Between each bushing's copper spade and the terminal plate of its pole, a breaker has a gap that is nominally 1.52 mm but varies from about 0.3 to 2.66 mm with the build; this piece fills it, so that the joint can be bolted up without straining the bushing. The spade's flat is 19.5 mm wide and 58 mm long, and two M8 bolts, 20 mm apart on its middle line, pass it in slots of 12 × 9 mm, the upper one 18 mm below the flat's top. The joint carries 630 A, or 20 kA for 4 s, in a tank of air that breathes and can gather dew, and six are needed per breaker, 9,000 a year.

A fixed packing can't suit a gap that differs at every pole, so the fitter picks a shim by thickness. This one is the nominal 1.52 mm; the others have the same outline and are stamped from their own strip. All the current crosses the shim, hence copper, silvered on both faces to keep the joint's resistance low.

At 20 mm wide it covers the spade's whole 19.5 mm flat. With 46 mm of length, less the two slots in the spade, about 700 mm² is left in contact: 630 A / 700 mm² = 0.9 A/mm².

The two 9 mm holes are round, although the spade has slots. The shim therefore stays with the bolts while the pole is moved up or down, and 0.5 mm of clearance round each bolt is enough. The outline is symmetrical, so it can't be fitted the wrong way round. Its corners have a 3 mm radius.

The part in CadQuery (millimetres):

```python
"""Spade shim. The origin is on one face, midway between the holes, 28 mm below the top of the spade's flat."""

import cadquery as cq

SPADE_HOLES, SPADE_SLOT = (-294, -314), (12, 9)  # heights along the bushing, of which only the difference counts here; the slots let a pole be set 2 up or down
SPADE_SHIM = (20, 46, 1.52)  # wide, long, thick; each is picked from 0.3 to 2.66 to fill the gap to its terminal plate

wide, long, thick = SPADE_SHIM
pitch = SPADE_HOLES[0] - SPADE_HOLES[1]

result = (
    cq.Workplane("XY")
    .rect(wide, long)
    .pushPoints([(0, -pitch / 2), (0, pitch / 2)])
    .circle(SPADE_SLOT[1] / 2)
    .extrude(thick)
    .edges("|Z and (<X or >X)")
    .fillet(3)
)
```
